Two uprights, 482 mm apart between their inner faces, carry four hanging tables. They are tied at the top by a rail with the handle. This second tie, near the floor, keeps them parallel and stops the frame racking when the 220 N set is put down on one foot first.

Each upright is 102 mm wide and 19 mm thick, with two 4.5 mm screw holes on its centre line at 190 and 222 mm above the floor, countersunk so that the heads lie 3 mm deep. Table legs hang on both sides of this part, from 16 mm off the stand's middle plane, and swing a little when the stand is moved. The room is dry in winter and damp in summer. Make 600 a year.

Racking is resisted by the depth of the end joint, so the ends are 84 mm high and square, and bear on the uprights over that height. Two screws at each end, 32 mm apart, hold the faces together.

The board is 19 mm oak, 482 mm long. That leaves 6.5 mm to the legs on each side. The grain runs lengthwise, the direction in which oak hardly moves, so the uprights stay parallel through the year. The lower edge arches up 28 mm in the middle, leaving 56 mm of depth there.

The outline is routed and the long edges are rounded 4 mm. The ends are bored in a jig, 3 mm wide and 35 mm deep, for 4 x 50 mm screws. The long thread is there because end grain grips weakly, and racking does pull on these screws.

The part in CadQuery (millimetres):

```python
"""Lower rail. y is up, from midway between the screws, 206 mm above the floor; the stand's middle plane is at z = 9.5."""

import cadquery as cq

BOARD_T, STAND_ROUND = 19, 4
RAIL_L = 482
LOWER_H = 84
LOWER_RISE = 28
RAIL_PITCH = 32
LOWER_CORNERS = [(125, LOWER_RISE - LOWER_H / 2, 100), (200, -LOWER_H / 2, 60), (RAIL_L / 2, -LOWER_H / 2, 0), (RAIL_L / 2, LOWER_H / 2, 0)]
RAIL_SCREW = dict(d=4, length=50, clear=4.5, pilot=3, bore=10, recess=3)
SIDES = (-1, 1)
RAIL_PILOTS = [(s * RAIL_L / 2, t * RAIL_PITCH / 2) for s in SIDES for t in SIDES]


def pilot_depth(screw, through):
    return screw["length"] + screw["recess"] - through + 1


def symmetric(half, thickness):
    """A board from the corners of its right half."""
    corners = half + [(-x, y, r) for x, y, r in reversed(half) if x]
    board = cq.Workplane("XY").polyline([(x, y) for x, y, _ in corners]).close().extrude(thickness)
    for x, y, r in corners:
        if r:
            corner = cq.selectors.NearestToPointSelector((x, y, thickness / 2))
            board = board.edges("|Z").edges(corner).fillet(r)
    return board


def pointed(d, depth):
    """A blind hole with a drill's point."""
    return (
        cq.Workplane("XZ")
        .polyline([(0, 0), (d / 2, 0), (d / 2, -depth), (0, -depth - 0.3 * d)])
        .close()
        .revolve(360, (0, 0, 0), (0, 1, 0))
    )


rail = symmetric(LOWER_CORNERS, BOARD_T)

# The edges round both broad faces, but for those at the rail's ends
rail = rail.faces("|Z").edges("not |Y").fillet(STAND_ROUND)

pilot = pointed(RAIL_SCREW["pilot"], pilot_depth(RAIL_SCREW, BOARD_T)).val()
for x, y in RAIL_PILOTS:
    end = cq.Plane(origin=(x, y, BOARD_T / 2), xDir=(0, 1, 0), normal=(x, 0, 0))
    rail = rail.cut(cq.Workplane(obj=pilot.moved(end.location)))

result = rail
```
